Two motor drivers share a sealed plastic box on the deck of a survey boat. They need a base to be screwed to, which also anchors the box. The box is 234 × 154 mm inside, with 16 mm round lid posts centred at ±110 and ±70 mm from its middle. M6 screws rise through the floor at ±88 and ±61 mm, in 12 mm spacers that hold the base 2 mm up. A rubber ring, 20 mm across and 2.5 mm thick, lies on the floor round each spacer, and the box must stay watertight there. From the same middle, the larger driver takes M3 screws at (−35, ±61), the smaller at (56, 7) and (56, −63). Both warm up in use. Fifty boats a year, shaken by waves.

Lid posts, not drivers, limit the outline. Their inner faces are 102 mm from the middle, so a plate 200 mm long passes between them with 2 mm at each end. A width of 146 mm leaves 4 mm to the walls and still gives the outermost M3 hole 10 mm of edge.

I use flat 3 mm 5052-H32, cut by laser and drilled in a jig. Aluminium also draws some heat out of the drivers' bases, which plastic would not.

The thickness gives an M3 thread six turns, so the drivers screw straight into the plate and can be changed from above with no loose nuts. Four 8.7 mm holes take clinched M6 nuts with closed ends: the deck screws pull on metal, and water cannot climb their threads into the box. Round the spacers the plate's flat underside squeezes the rubber rings from 2.5 to 2 mm, which seals the holes in the floor; the rings end 2 mm inside the plate's edges. The drivers can be mounted on the bench and lowered in as one unit.

CAD program (CadQuery, mm):

```python
"""Driver tray."""

import cadquery as cq

SIDES = (-1, 1)  # port, starboard
CLINCH_HOLE = {3: 4.2, 6: 8.7}  # self-clinching nuts and standoffs

TRAY_T = 3
EAR = 5
DRIVER_BOX_X = 1470
DRIVER_BOX_Y = 375
DRIVER_TRAY, DRIVER_FEET = (200, 146), [(x, y) for x in (-88, 88) for y in (-61, 61)]
DRIVERS = {"reel": ((1435, 375), (72, 112, 33)),
           "sampler": ((1526, 347), (34, 60, 25))}


def ear_holes(size):
    return [(0, s * (size[1] / 2 + EAR)) for s in SIDES]


def module_screws(modules):
    return [(x + u, y + v) for (x, y), size in modules.values() for u, v in ear_holes(size)]


DRIVER_SCREWS = [(x - DRIVER_BOX_X, y - DRIVER_BOX_Y) for x, y in module_screws(DRIVERS)]

tray = (
    cq.Workplane("XY")
    .box(*DRIVER_TRAY, TRAY_T, centered=(True, True, False))
    .edges("|Z")
    .fillet(4)
    .faces(">Z")
    .workplane(origin=(0, 0, TRAY_T))
    .pushPoints(DRIVER_FEET)
    .hole(CLINCH_HOLE[6])
    .faces(">Z")
    .workplane(origin=(0, 0, TRAY_T))
    .pushPoints(DRIVER_SCREWS)
    .hole(3)
)

result = tray
```
